- The flange on a cryopump's neck that the cold head is bolted to and sealed against.
- Datum: top face; angles about its centre.
- Above: the head's flange, 130 mm across, with a centring spigot 89.8 mm wide and 3 long. The seal is an O-ring with 96 mm bore and 3 mm cord.
- Four M5 screws come from below into the head's flange, on a 118 mm circle at -10°, 80°, 170° and 260°.
- Two screws of another joint hang from the head's flange on the same circle, at 160° and 191°. Their heads are 8.5 mm wide and 5 high.
- Below: a raw tube, 100 mm outside, 2 mm wall, joined for good.
- The head's 86 mm copper flange must pass through.
- Vacuum inside, air outside; 400 a year.

The flange is welded to a 304 tube, so it is stainless steel 304 too: a laser-cut ring, turned to 130 × 10 mm, with the holes milled. The groove is turned too, so that no tool marks run across the seal.

The 90 mm bore centres the 89.8 mm spigot and lets the 86 mm copper flange through. From below, a socket 100.8 mm wide and 5 deep takes the raw tube with 0.8 mm of play.

The O-ring groove runs from 96 to 104.1 mm and is 2.25 deep, which squeezes the 3 mm cord by 25%. It lies above the socket, with 2.75 mm of metal between them.

The four screws get 5.5 mm holes. The two hanging heads get 9.5 mm holes right through, so the faces can close. The thinnest metal is 1.25 mm, between these two large holes and the rim, where no screw pulls.

The model, in FreeCAD:

```python
"""Neck flange. z = 0 is its underside; the brief's datum, the top face, lies at z = 10."""

import math
import FreeCAD as App
import Part
from FreeCAD import Vector

HEAD_RING = (96, 3)
SHELL_GAP = 0.8  # the raw neck tube enters its socket unmachined
NECK_D = 100
NECK_SOCKET = 5
HEAD_D = 130
HEAD_PCD = 118
NECK_FLANGE_T = 10
CYLINDER_SCREWS = (-10, 80, 170, 260)
UNDER_SCREWS = (160, 191)
STATION_1_D = 86


def polar(r, angle):
    return r * math.cos(math.radians(angle)), r * math.sin(math.radians(angle))


def on_circle(pcd, angles):
    return [polar(pcd / 2, a) for a in angles]


NECK_HOLES = [(on_circle(HEAD_PCD, CYLINDER_SCREWS), 5.5),
              (on_circle(HEAD_PCD, UNDER_SCREWS), 9.5)]


def disc(d, z0, z1, at=(0, 0)):
    return Part.makeCylinder(d / 2, z1 - z0, Vector(at[0], at[1], z0))


def face_gland(ring):
    """Inner diameter, outer diameter and depth of the groove for a face O-ring, squeezed 25%."""
    return ring[0], ring[0] + 2.7 * ring[1], 0.75 * ring[1]


def face_groove(ring, z):
    inner, outer, depth = face_gland(ring)
    return disc(outer, z - depth, z + depth).cut(disc(inner, z - depth, z + depth))


flange = disc(HEAD_D, 0, NECK_FLANGE_T)
flange = flange.makeChamfer(0.5, [e for e in flange.Edges if isinstance(e.Curve, Part.Circle)])
flange = flange.cut(disc(STATION_1_D + 4, 0, NECK_FLANGE_T))
flange = flange.cut(disc(NECK_D + SHELL_GAP, 0, NECK_SOCKET))
flange = flange.cut(face_groove(HEAD_RING, NECK_FLANGE_T))
for points, d in NECK_HOLES:
    for at in points:
        flange = flange.cut(disc(d, 0, NECK_FLANGE_T, at))

result = flange.removeSplitter()
Part.show(result)
```
